A small radar looks ahead from a 40 mm square post on a moving trolley, and this part spaces it from the post. Measured forward from the post's front face, shelves above and below the radar end at 75 mm, and its lens must look out past them. The trolley's bumper ends at 97 mm, and the lens must stay behind that. The radar is 47 mm long with its lens, and sits on a 5 mm plate, 40 mm square. Two M4 screws, 14 mm off the centre in both directions, come through the plate by 1 mm. A hand may push the radar with 200 N. Sixty are required each year, for damp air.

Length is the main choice. Plate and radar take 52 mm, so the spacer must be between 23 and 45 mm long. I make it 25 mm, which puts the lens at 77 mm: 2 mm past the shelves and 20 mm behind the bumper's end.

Box tube of 40 × 40 × 2 in 304 matches both post and plate, so a weld can run round each joint. It is hollow where the screws' ends come through; a solid block would need two holes there.

Strength isn't in question. A push of 200 N at 77 mm makes 15 N·m, about 4 MPa at the post. The piece is sawn square from the tube, with no further work.

The model, in FreeCAD:

```python
"""Head stub."""

import FreeCAD as App
import Part
from FreeCAD import Vector

TUBE = (40, 2, 4)
HEAD_STUB = 25


def rounded_bar(side, radius, start, end):
    bar = Part.makeBox(end - start, side, side, Vector(start, -side / 2, -side / 2))
    middle = (start + end) / 2
    corners = [e for e in bar.Edges if abs(e.CenterOfMass.x - middle) < 1e-6]
    return bar.makeFillet(radius, corners)


def box_tube(stock, start, end):
    side, wall, radius = stock
    outer = rounded_bar(side, radius, start, end)
    inner = rounded_bar(side - 2 * wall, radius - wall, start, end)
    return outer.cut(inner)


result = box_tube(TUBE, 0, HEAD_STUB)
Part.show(result)
```
